A turning handle sleeve must stay on a crank's hollow spindle, and this small piece holds it there for the product's life. Take the spindle's tip face as datum. Inward, the spindle's hole narrows from 5.4 to 5.2 mm over a depth of 11 mm, then opens to 7.4 mm. Outward, the sleeve's inner ledge lies from 0.25 to 2.25 mm, with a 6.4 mm hole; beyond it a 9.5 mm recess opens at 4.2 mm in the sleeve's rounded end, whose curve would close at 5.75 mm. The sleeve turns round whatever sits there. The piece is pushed in from outside, by hand and without tools. Allow for an outward pull of 34 N and washing at 60 °C. One goes into each of 200,000 products a year.

It has to squeeze through 5.2 mm and spring out again, which suits acetal: springy, tough and slippery against the turning sleeve.

The shank is 5 mm thick. A 2 mm slit divides it into two legs, whose barbs measure 6.2 mm across and catch 0.25 mm beyond the narrow hole. The barbs pass the ledge's 6.4 mm hole freely. Behind them the legs keep about 8 mm² of section, so 34 N gives only 4 MPa.

The 9 mm head stops 0.25 mm short of the ledge, so the sleeve stays free, and its rounded face stands about 1 mm out of the recess, within the curve of the sleeve's end.

It is moulded lying down with the slit along the pull, and the barbs are trimmed to 3 mm wide. The gate sits on a flat, 0.7 mm deep, on the head's rim, where its stub can't scrape the sleeve.

The part in CadQuery (millimetres):

```python
"""Grip pin. x counts from the open end of the grip, the handle sleeve; the spindle's tip face lies at x = -66.25, and outward is -x."""

import cadquery as cq

PLAY = 0.25  # a side, in running fits
GATE_SINK = 0.7  # keeps a gate's stub, up to 0.5 high, off the next piece
GRIP_L = 72
SPINDLE_L = 66.5
SPINDLE_NECK = 11
LEDGE_T = 2
PIN_R, PIN_HEAD_R, PIN_SLIT = 2.5, 4.5, 2
PIN_BARB_R, PIN_BARB_L, PIN_BARB_W = 3.1, 3, 3
LEDGE_X = -SPINDLE_L - LEDGE_T  # from the grip's open end

head_x, barb_x = LEDGE_X - PLAY, SPINDLE_NECK - SPINDLE_L + 2 * PLAY
tip_x = barb_x + PIN_BARB_L

pin = (
    cq.Workplane("XZ")
    .polyline([
        (tip_x, 0), (tip_x, PIN_R - 0.5), (barb_x + 0.6, PIN_BARB_R), (barb_x, PIN_BARB_R), (barb_x, PIN_R), (head_x, PIN_R),
        (head_x - 0.1, PIN_HEAD_R), (0.6 - GRIP_L, PIN_HEAD_R), (0.4 - GRIP_L, 0)])
    .close()
    .revolve(360, (0, 0), (1, 0))
    .edges("%CIRCLE").edges("<X").fillet(2)
)

slit = cq.Workplane("XY", origin=(tip_x, 0, 0)).box(2 * (tip_x - head_x - 1), PIN_SLIT, 2 * PIN_HEAD_R)
barb_sides = (
    cq.Workplane("XY", origin=(tip_x, 0, 0))
    .pushPoints([(0, 0, PIN_HEAD_R), (0, 0, -PIN_HEAD_R)])
    .box(2 * PIN_BARB_L + 1, 2 * PIN_HEAD_R, 2 * PIN_HEAD_R - PIN_BARB_W)
)
# A flat on the head's rim takes the gate, clear of the turning grip
flat = (
    cq.Workplane("XY", origin=(head_x, PIN_HEAD_R - GATE_SINK, 0))
    .box(2 * PIN_HEAD_R, PIN_HEAD_R, 3 * PIN_HEAD_R, centered=(True, False, True))
)

result = pin.cut(slit).cut(barb_sides).cut(flat)
```
